With the current off, a setter shifts an air valve by pressing this pin, which moves the solenoid's plunger sideways to the pin. Heights count from the plunger's axis.

- Plunger: flange of 4.7 mm radius, its face 0.85 mm beyond the pin's axis. Move it 0.65 mm.
- Bore: 4.9 mm from height 14 to 19.6, wider above. Below is a 4.5 mm well with a spring seat at 7.5, then a 3.2 mm guide.
- Spring: 4.3 mm outside, 8.5 mm long at rest, 6 mm pressed.
- O-ring 2.4 × 1.4, against 10 bar from below.
- Locking plate: 1 mm thick, underside at 21, edge 1.2 mm from the axis. It limits the stroke to 2.5 mm both ways and must be able to hold the pin down.
- Head recess: 7.3 mm wide, floor at 24.5, rim at 28.8.
- Thumb: up to 100 N. Quantity: 20,000 a year.

Stainless 303 takes the thumb load on small ledges and machines well. The pin is turned from bar, then its notch and slots are milled.

The tip is a cone that grows from 0.6 to 3 mm. Once its 3 mm shank lies in front of the flange, the lift is 1.5 - 0.85 = 0.65 mm, whatever the last bit of stroke.

A notch 3.5 mm high takes the 1 mm plate and leaves 2.5 mm of travel. Its upper ledge overlaps the plate by 3.5 mm², so 100 N gives 29 MPa. The notch's top 1.2 mm runs on round a quarter turn; turned there, the pin is caught under the plate. Nothing clicks, so only spring and air hold it.

The O-ring's groove has a 2.5 mm floor, for about 14% squeeze. The collar below it is 4.2 mm, so the ring can be slipped over. The 7 mm head stands 3.5 mm proud and has a screwdriver slot.

CAD program (CadQuery, mm):

```python
"""Override pin. Along z, with heights from the plunger's axis; the notch faces -x."""

import math

import cadquery as cq

MARK_W = 0.5
PIN_TOP = 32.3
HEAD_D = 7
SLOT_ANGLE, SLOT_W, SLOT_L, SLOT_DEPTH = 38, 1.5, 5, 1
SIDE_SLOT_TOP, SIDE_SLOT_AT = 31, 2.7
HEAD_MARK_R, HEAD_MARK_ARC = 2.8, 110
HEAD_H, PUSH = 5, 2.5
PIN_D = 4.8
TIP_D = 3
TIP_END = 0.6
TIP_Y = 4.3
CONE_H = 2
PIN_SHOULDER = 16
PIN_GROOVE_Y = 16.8
PIN_GROOVE_W = 1.8
PIN_GROOVE_D = 2.5
PIN_COLLAR, PIN_CHAMFER = 4.2, 0.15  # the O-ring goes on over this collar, from a fitting cone
LOCK_Y = 21
LOCK_T = 1
NOTCH_AT = 1
LATCH_H = 1.2

r, head = PIN_D / 2, PIN_TOP - HEAD_H
collar, groove, groove_top = PIN_COLLAR / 2, PIN_GROOVE_D / 2, PIN_GROOVE_Y + PIN_GROOVE_W
pin = (
    cq.Workplane("XZ")
    .polyline([
        (0, TIP_Y), (TIP_END / 2, TIP_Y), (TIP_D / 2, TIP_Y + CONE_H), (TIP_D / 2, PIN_SHOULDER),
        (collar - PIN_CHAMFER, PIN_SHOULDER), (collar, PIN_SHOULDER + PIN_CHAMFER), (collar, PIN_GROOVE_Y), (groove, PIN_GROOVE_Y),
        (groove, groove_top), (r, groove_top), (r, head), (HEAD_D / 2, head), (HEAD_D / 2, PIN_TOP), (0, PIN_TOP),
    ])
    .close()
    .revolve(360, (0, 0, 0), (0, 1, 0))
)

# The notch sets the stroke; its top runs a quarter round, and latches the pin under the locking plate
notch = (
    cq.Workplane("XY")
    .box(r, PIN_D, LOCK_T + PUSH, centered=(False, True, False))
    .translate((-NOTCH_AT - r, 0, LOCK_Y))
)
far = PIN_D - NOTCH_AT
mid = -NOTCH_AT * math.sqrt(0.5)
latch = (
    cq.Workplane("XY", origin=(0, 0, LOCK_Y + LOCK_T + PUSH))
    .rect(2 * PIN_D, 2 * PIN_D)
    .moveTo(-NOTCH_AT, 0)
    .threePointArc((mid, mid), (0, -NOTCH_AT))
    .lineTo(far, -NOTCH_AT)
    .lineTo(far, far)
    .lineTo(-NOTCH_AT, far)
    .close()
    .extrude(-LATCH_H)
)

side_slot = (
    cq.Workplane("XY")
    .box(r, HEAD_D, LATCH_H, centered=(False, True, False))
    .translate((-SIDE_SLOT_AT - r, 0, SIDE_SLOT_TOP - LATCH_H))
    .rotate((0, 0, 0), (0, 0, 1), SLOT_ANGLE)
)
slot = (
    cq.Workplane("XY", origin=(0, 0, PIN_TOP))
    .slot2D(SLOT_L, SLOT_W, SLOT_ANGLE + 90)
    .extrude(-SLOT_DEPTH)
)

# An engraved arc shows that the button turns
mark = (
    cq.Workplane("XZ")
    .moveTo(HEAD_MARK_R, PIN_TOP)
    .polygon(4, MARK_W)
    .revolve(HEAD_MARK_ARC, (0, 0, 0), (0, 1, 0))
    .rotate((0, 0, 0), (0, 0, 1), SLOT_ANGLE + 180 - HEAD_MARK_ARC / 2)
)

result = pin.cut(notch).cut(latch).cut(side_slot).cut(slot).cut(mark)
```
